- In a drone's motor, this sets the distance between the inner rings of two 6000 ball bearings, 10 x 26 x 8 mm.
- Their outer rings sit against shoulders of the hub, 14.00 mm apart.
- A 10 mm shaft passes through, and a nut on it draws the inner rings together against this part.
- With the rings level, the pair has 0.08 mm of end play. The tightened nut must remove it.
- The inner rings' end faces reach from 10 to about 15 mm across. Nothing may touch the seals outside them.
- The hub's bore between the bearings is 23 mm.
- It turns with the shaft at up to 4,000 rpm.
- Volume: 4,000 a year.

The length is what matters. A spacer as long as the gap between the shoulders, 14.00 mm, would leave the 0.08 mm of play in the bearings. At 13.92 mm it lets the nut pull the inner rings that much closer, which takes the play up.

It is a plain sleeve turned from 6061-T6 bar, drilled, parted off and faced to length. It is tumbled but not anodised, so no coating changes the length.

The 10.2 mm bore slides over the shaft. The outside is 14 mm, so it bears on the inner rings and stays off the seals. That leaves 72 mm² of end face, on which each 1 kN from the nut makes only 14 MPa. Aluminium is enough, and it is light and quick to turn.

The model, in CadQuery:

```python
"""Bearing spacer."""

import cadquery as cq

BEARING = (10, 26, 8)  # 6000-2RS with C3 play
BEARING_ZS = (10, 32)
BEARING_PLAY = 0.08

SPACER = (14, 10.2, BEARING_ZS[1] - BEARING_ZS[0] - BEARING[2] - BEARING_PLAY)

result = (
    cq.Workplane("XY")
    .circle(SPACER[0] / 2)
    .circle(SPACER[1] / 2)
    .extrude(SPACER[2])
)
```
